A drive wheel of a serving robot trails on a swing arm, and this bracket holds the arm's pivot pin over a flat steel plate. The pin is 10 mm across, level, and 20 mm above the plate; the arm is 42 mm wide over its bush flanges and swings about 6 degrees each way. The plate offers two 5 mm dowels on the bracket's middle line, 4 mm ahead of the pin's axis and 38 mm behind it, and M5 threads 9 mm to each side of both dowels. The dowels' places scatter by some hundredths. The tyre runs 56 mm to one side of the bracket's middle and brings up to 185 N upward and 130 N fore and aft. We need 4,000 a year, for damp indoor floors.

The pin must stay square to the drive although the wheel pulls from one side. The upward load makes 185 N × 56 mm = 10.4 N m, which the two cheeks take as about 228 N each, 45.5 mm apart. On a 10 mm pin in 3 mm steel that is 8 MPa, or 11 together with the fore-and-aft pull, so 3 mm S235 is ample.

A fork folded from one blank keeps both cheeks on a common floor. The pin's bore is reamed through both cheeks after bending, in one jig with the dowel holes, so bending errors don't tilt the axis. The cheeks stand 42.5 mm apart inside, which leaves the arm 0.25 mm a side.

The floor is 58 mm long and reaches back from the pin, so that the two rows of screws, 42 mm apart, resist the fore-and-aft pull. The dowel holes are 5.1 mm, to take up the scatter. The cheeks' top corners are rounded at 12 mm, and zinc protects the steel.

The model, in build123d:

```python
"""Pivot bracket. A fork in one piece, reamed in line and dowelled to the bottom plate.

The origin lies on the plate's top, midway between the dowels and 17 mm behind the pin's axis; -Y is ahead.
PLATE_Z and PIVOT_Z are heights above the ground, and PIVOT_Y is measured from the wheel's axle.
"""

import math
from build123d import *

SIDES = (-1, 1)


def four(x, y, about=(0, 0)):
    return [(about[0] + i * x, about[1] + j * y) for j in SIDES for i in SIDES]


CLEAR = {3: 3.4, 3.5: 3.9, 4: 4.5, 5: 5.5, 6: 6.6}  # ISO 273 medium
PLATE_Z = 29
PLATE_T = 5
STEEL_T = 3
PLATE_TOP = PLATE_Z + PLATE_T
ARM_W = 40
PIVOT_Y, PIVOT_Z, PIVOT_EDGE = -100, 54, 12
PIN_D = 10
BUSH_FLANGE = 1
FORK_W, FORK_L = ARM_W + 2 * (BUSH_FLANGE + 0.25 + STEEL_T), 58
FORK_Y = PIVOT_Y - PIVOT_EDGE + FORK_L / 2
FORK_HOLES, FORK_DOWELS = four(9, 21), [(0, -21), (0, 21)]
DOWEL_D = 5
FORK_DOWEL_HOLE = DOWEL_D + 0.1


def outline(points):
    """A face through corners (x, y) or (x, y, radius)."""
    spots = [Vector(*p[:2]) for p in points]
    radii = [p[2] if len(p) > 2 else 0 for p in points]
    if sum(a.cross(b).Z for a, b in zip(spots, spots[1:] + spots[:1])) < 0:
        spots, radii = spots[::-1], radii[::-1]
    corners = []
    for before, here, after, r in zip(spots[-1:] + spots, spots, spots[1:] + spots[:1], radii):
        u, v = (before - here).normalized(), (after - here).normalized()
        half = math.radians(u.get_angle(v)) / 2
        reach = r / math.tan(half)
        corners.append((here + u * reach, here + (u + v).normalized() * (r / math.sin(half) - r), here + v * reach) if r else (here,))
    edges = []
    for corner, following in zip(corners, corners[1:] + corners[:1]):
        if len(corner) == 3:
            edges.append(Edge.make_three_point_arc(*corner))
        if (corner[-1] - following[0]).length > 1e-6:
            edges.append(Edge.make_line(corner[-1], following[0]))
    return Face(Wire(edges))


def beside(points, by, radius=0):
    """The line that runs `by` to the left of points; their bends have that radius."""
    spots = [Vector(*p) for p in points]
    ways = [(b - a).normalized() for a, b in zip(spots, spots[1:])]
    line = []
    for spot, u, v in zip(spots, ways[:1] + ways, ways + ways[-1:]):
        at = spot + Vector(-(u + v).Y, (u + v).X) * (by / (1 + u.dot(v)))
        turn = u.cross(v).Z
        line.append((at.X, at.Y, radius - by * math.copysign(1, turn) if radius and abs(turn) > 1e-9 else 0))
    return line


def folded(middle, t, radius=None):
    """The edge view of sheet bent along its middle line; the inside radius is one thickness unless given."""
    r = (radius or t) + t / 2
    return outline(beside(middle, t / 2, r) + beside(middle, -t / 2, r)[::-1])


def holes(spots, d, start, end, plane=Plane.XY):
    """Plain holes in the part that is being built."""
    add([Solid.make_cylinder(d / 2, end - start, Plane(plane.from_local_coords((*p, start)), z_dir=plane.z_dir)) for p in spots], mode=Mode.SUBTRACT)


x, pivot = (FORK_W - STEEL_T) / 2, PIVOT_Z - PLATE_TOP
with BuildPart() as bracket:
    with BuildSketch(Plane.XZ):
        add(folded([(-x, pivot + PIVOT_EDGE), (-x, STEEL_T / 2), (x, STEEL_T / 2), (x, pivot + PIVOT_EDGE)], STEEL_T))
    extrude(amount=FORK_L / 2, both=True)
    fillet(bracket.edges().filter_by(Axis.X).group_by(Axis.Z)[-1], PIVOT_EDGE)
    holes([(PIVOT_Y - FORK_Y, pivot)], PIN_D, -FORK_W, FORK_W, Plane.YZ)  # H7
    holes(FORK_HOLES, CLEAR[5], 0, STEEL_T)
    holes(FORK_DOWELS, FORK_DOWEL_HOLE, 0, STEEL_T)

result = bracket.part
```
